A ball bearing in a motor's aluminium flange must not creep or move rearward in its seat. Its outer ring is 28 mm across and stands 0.08 to 0.2 mm proud of the seat; its inner ring, 19.2 mm across, turns with the shaft. Round the seat is a recess 44.3 mm in diameter, with three M2.5 threads 120° apart on a 37 mm circle. The winding begins 3.3 mm behind the recess's floor, and the screw heads are 1.4 mm high. Thrust on the shaft is up to 49 N. The part that holds the ring works dry inside the motor at about 110 °C, and 20,000 a year are wanted.

A flat ring does the job, so it is stamped from 1.2 mm DC01 steel, tumbled to take off the burr, and zinc plated.

The hole is 25 mm. It covers the bearing's outer ring by 1.5 mm all round and clears the turning inner ring by 2.9 mm a side. The outside is 44 mm, so the recess centres the ring to 0.15 mm. The 2.9 mm screw holes have 0.2 mm of play a side and leave the centring to the recess.

The bearing stands proud of its seat, so the screws spring the plate down over it and the ring is always nipped, whatever its width. At 1.2 mm the plate can bend by up to 0.2 mm between the ring's edge and the screws, 4.5 mm away. With the screw heads on top the stack is at most 2.8 mm high, which leaves 0.5 mm to the winding.

The part in build123d (millimetres):

```python
"""Bearing keeper."""

import math
from build123d import *

CLEARANCE = {2: 2.4, 2.5: 2.9, 3: 3.4}
KEEPER_OD = 44
KEEPER_ID = 25
KEEPER_T = 1.2
KEEPER_PCD = 37
KEEPER_ANGLES = (90, 210, 330)


def polar(radius, angle):
    return radius * math.cos(math.radians(angle)), radius * math.sin(math.radians(angle))


with BuildPart() as keeper:
    with BuildSketch():
        Circle(KEEPER_OD / 2)
        Circle(KEEPER_ID / 2, mode=Mode.SUBTRACT)
        with Locations(*[polar(KEEPER_PCD / 2, a) for a in KEEPER_ANGLES]):
            Circle(CLEARANCE[2.5] / 2, mode=Mode.SUBTRACT)
    extrude(amount=KEEPER_T)

result = keeper.part
```
